- Supports a screw that holds the bottom tray of a breaker's tank.
- The tray is 1.9 mm sheet with a rim 23 mm high overall. The rim must just meet the tank's underside when the screw is tight.
- Datum: the upper face of the tray's floor, on the screw's axis. The part stands here.
- A 6.4 mm steel lug in the tank, tapped M6, has its underside 24.1 mm above the datum.
- The M6 screw comes from below, through floor and part, into the lug. Tightened hard, it pulls with about 9 kN.
- The tray's rim and the edge of the tank's wall are 11 mm from the axis.
- The tray comes off for adjusting the breaker, so the part must stay with it.
- Indoors; 600 a year.

Without a support, the screw would pull the 1.9 mm floor upward until it bent, because the lug sits 24 mm above it. A sleeve between floor and lug takes the clamping force instead.

It is 24.1 mm long, exactly the distance at which the tray's rim meets the tank. The screw can then be pulled tight without crushing the rim.

The sleeve is turned from mild steel S235 and welded to the tray's floor, so it cannot get lost when the tray is off. The bore is 6.6 mm for the M6 screw. An outside of 12.7 mm leaves a 3 mm wall, with 92 mm² to carry 9 kN: 98 MPa, well under yield. It also leaves over 4 mm to the rim for the weld. The finish is powder coat, as on the tray.

The part in FreeCAD (millimetres):

```python
"""Tray post."""

import FreeCAD as App
import Part
from FreeCAD import Vector

T2 = 1.9
T3 = 3.04
T13 = 12.7
CLEAR = {4: 4.5, 5: 5.5, 6: 6.6, 8: 9, 10: 11, 12: 13}  # holes for screws, ISO 273 medium, but fine for M12
TRAY_H = 23

outside = T13
inside = CLEAR[6]
length = TRAY_H - T2 + T3

post = Part.makeCylinder(outside / 2, length)
result = post.cut(Part.makeCylinder(inside / 2, length))
Part.show(result)
```
